- Connects a track's driving wheel to its shaft. With one pin pulled by hand, the wheel must turn freely on the shaft, so that a dead stretcher can be pushed.
- Datum: inner face of the wheel's dish; outward is positive.
- Dish: 10 mm thick, 50.3 mm centre bore, five M6 screws on a 70 mm circle, put in from outside.
- Shaft: 19.92 mm, steel, with an 8 mm cross hole at +25 mm. A shim and circlip hold the hub from +34.3 mm outward.
- Inward, a fixed seal housing ends at -10.5 mm. A 25 mm sleeve on the shaft ends at -9 mm, and stops the hub there.
- The pin is a bought 8 x 40 linch pin, h11, whose spring bow snaps round a 32 mm tube.
- Torque 114 N m at peak; radial load 2,100 N at +34 mm.
- Mud and water. 120 a year.

The pin's holes are the critical spot. The bow asks for a 32 mm neck, which leaves a 6 mm wall round the shaft. At a mean radius of 13 mm, 114 N m presses each side with 4,385 N on 8 x 6 mm: 91 MPa. 7075-T6 carries that with room to spare, and weighs a third of steel.

The hub is turned in one piece. A flange of 84 x 9 mm lies behind the dish, with five M6 threads through it. A 50 mm spigot centres the dish, and the 32 mm neck, 17 mm long, carries the cross hole.

The bore is 20 mm over the full 43 mm, so the wheel has a long bearing when it runs free. Hard anodising makes it fit to run, greased, on the steel shaft. The coating takes 0.03 mm of the 0.08 mm play.

It also narrows the pin's holes. Holes of 8 mm would shrink to 7.97 mm, and an h11 pin may measure 8.00 mm: such a pin couldn't be put in or pulled by hand. The hub's two pin holes are therefore drilled 8.2 mm before anodising, which leaves the thickest pin 0.17 mm of play in them. The shaft's 8 mm cross hole leaves that pin none, so the shaft's designer is asked to drill it 8.2 mm too.

The part in build123d (millimetres):

```python
"""Drive hub. Greased, it turns on the wheel shaft when its cross pin is out.

z = 0 is the flange's inner face, 9 mm inward of the dish's inner face, and Z points outward.
A size that ends in _Y is a distance from the stretcher's middle plane.
"""

import math
from build123d import *

HUB_THREAD = 6
WHEEL_BEARING = (20, 42, 12, 27)
DISH_Y = 204
WINDOWS = 5
HUB_D = 50
HUB_FLANGE_D = 84
HUB_FLANGE_T = 9
HUB_PCD = 70
HUB_Y = DISH_Y - HUB_FLANGE_T
HUB_NECK_D, HUB_NECK_Y, HUB_NECK_END_Y = 32, 221, 238
HUB_PIN_HOLE_D = 8.2  # before anodising, so that an 8 mm h11 pin can be pulled by hand
HUB_PIN_Y = 229


def polar(radius, angle):
    return radius * math.cos(math.radians(angle)), radius * math.sin(math.radians(angle))


def stepped(*steps, edge=0.5, bore=False):
    """The (radius, z) line of a turned surface from its (diameter, length) steps, with a lead-in on every edge."""
    way, line, z = -1 if bore else 1, [], 0
    for k, (d, length) in enumerate(steps):
        for near, end, inward in ((k - 1, z, 1), (k + 1, z + length, -1)):
            proud = way * (d - steps[near][0]) / 2 if 0 <= near < len(steps) else 4 * edge
            lead = round(min(edge, proud / 4, length / 4), 1) if proud > 1 else 0
            corner = [(d / 2 - way * lead, end), (d / 2, end + inward * lead)] if lead else [(d / 2, end)]
            line += corner[::inward]
        z += length
    return line


def half_section(outside, inside=None):
    inside = inside or [(0, outside[0][1]), (0, outside[-1][1])]
    with BuildSketch(Plane.XZ) as section:
        Polygon(*outside, *inside[::-1], align=None)
    return section.sketch


HUB_SCREWS = [polar(HUB_PCD / 2, k * 360 / WINDOWS) for k in range(WINDOWS)]
HUB_FLANGE = (HUB_FLANGE_D, HUB_FLANGE_T)
DRIVE_HUB = stepped(HUB_FLANGE, (HUB_D, HUB_NECK_Y - DISH_Y), (HUB_NECK_D, HUB_NECK_END_Y - HUB_NECK_Y)), stepped((WHEEL_BEARING[0], HUB_NECK_END_Y - HUB_Y), bore=True)

with BuildPart() as hub:
    revolve(half_section(*DRIVE_HUB), Axis.Z)
    with Locations(Plane.YZ), Locations((0, HUB_PIN_Y - HUB_Y)):
        Hole(HUB_PIN_HOLE_D / 2)
    with Locations(*HUB_SCREWS):
        Hole(HUB_THREAD / 2)

result = hub.part
```
